A globe valve for water, oil, air and steam shuts by pressing a flat, hardened disc onto this ring, which sits in a grey-iron body. Heights are from the floor of the ring's pocket.

- Pocket: 38 mm bore, 7 deep, with a 32 mm throat below it that must not be narrowed.
- Access is from above, through a 42 mm neck.
- Disc: flat face 36 mm across, meeting the ring at height 8.5.
- Normal closing load 4 kN, of which 2.5 kN is left for sealing against 16 bar; 14 kN if someone leans on the wheel.
- Up to 175 °C in steam. The ring must stay tight in the iron, hot and cold.
- The maker doesn't weld.
- 5,000 a year.

Tightness in the iron at 175 °C settles the material. 13% chromium steel expands almost as iron does, so a press fit keeps its grip without straining the pocket. Bronze would gain about 0.04 mm of interference when hot.

The ring is turned from tube, then ground on its rim and seat. The rim is 38.06 mm across, 0.06 over the pocket, with a 1 mm tapered lead-in so that it starts straight. The bore is 32 mm, flush with the throat.

The seat is flat, so it can still seal if pressing leaves the ring slightly oval. It is 1.5 mm wide, an area of 158 mm². The 2.5 kN gives 16 MPa there, ten times the fluid's pressure, and 14 kN gives 89 MPa. Outside the seat the top slopes away, which keeps the contact narrow. The seat stands 1.5 mm above the pocket's mouth.

CAD program (CadQuery, mm):

```python
"""Seat ring."""

import cadquery as cq

BORE = 32
EDGE = 1
RING_D = 38
RING_H = 8.5
RING_TIGHT = 0.06
SEAT_W = 1.5


def turned(*points):
    """A solid of revolution about Z through (radius, z) points."""
    return cq.Workplane("XZ").polyline(points).close().revolve(360, (0, 0), (0, 1))


def seat_ring_outline():
    """Radius and z along the outside of the seat ring: lead-in, press fit, and the slope up to the flat seat."""
    rim = (RING_D + RING_TIGHT) / 2
    return [(rim - 0.4, 0), (rim, EDGE), (rim, RING_H - EDGE), (BORE / 2 + SEAT_W, RING_H)]


result = turned((BORE / 2, 0), *seat_ring_outline(), (BORE / 2, RING_H))
```
